A jack's overload valve is a 3 mm ball held on a 1.6 mm seat by a spring. This part sits between ball and spring. Distances are along the valve's axis from the ball's centre.

- The ball must stay centred while it lifts.
- Spring: 10 mm outside, seven coils of 2 mm wire, 23 mm long as fitted. Its far end rests on the flat end of a screw at 27 mm.
- The bore round it all is 11 mm.
- The ball's lift is to end at about 1 mm, before the spring is solid.
- Oil from the seat flows past this part to a drain beside the spring.
- Force: 192 N when the valve opens at 95.5 MPa.
- Clean mineral oil; 50,000 a year.

Three jobs lie on one axis, so one headed piece does them all. Its nose has a 90 degree dimple, 1.6 mm deep, that centres the ball. A flange 10.4 mm across and 2 mm thick takes the spring's end. Behind it a 5.6 mm stem runs up inside the spring, which is 6 mm inside, and keeps it straight.

The stem is 22 mm long in a 23 mm spring, so it meets the screw after 1 mm of lift. Seven coils of 2 mm wire are solid at 14 mm, well beyond that.

The flange leaves 0.3 mm all round in the bore. That ring has about 10 mm², five times the seat's hole, so the flange hardly holds the oil back.

Every diameter steps one way from the flange, with no undercut, so it can be cold headed from 23MnB4. It is hardened to 42 HRC so that the ball does not dent the dimple.

The part in FreeCAD (millimetres):

```python
"""Overload poppet. Holds the overload ball in its dimple; its stem guides the spring and ends the lift"""

import FreeCAD as App
import Part
from FreeCAD import Vector

EDGE = 0.3  # broken edges of turned pieces
OVERLOAD_LIFT = 1
SPRING_L = 23
POPPET_D, POPPET_T, POPPET_STEM, POPPET_NOSE, DIMPLE = 10.4, 2, 5.6, 1.5, 1.6


def turned(*points):
    """Half section about z, from (radius, z) points."""
    corners = [Vector(r, 0, z) for r, z in points]
    return Part.Face(Part.makePolygon(corners + corners[:1]))


def poppet_profile():
    """From the spring's seat at z = 0."""
    stem, flange, nose, top = POPPET_STEM / 2, POPPET_D / 2, -POPPET_T - POPPET_NOSE, SPRING_L - OVERLOAD_LIFT
    return [(0, nose + DIMPLE), (DIMPLE, nose), (stem - 0.5, nose), (stem, -POPPET_T), (flange - EDGE, -POPPET_T), (flange, EDGE - POPPET_T),
            (flange, 0), (stem, 0), (stem, top - 0.5), (stem - 0.5, top), (0, top)]


poppet = turned(*poppet_profile()).revolve(Vector(0, 0, 0), Vector(0, 0, 1), 360)

result = poppet
Part.show(result)
```
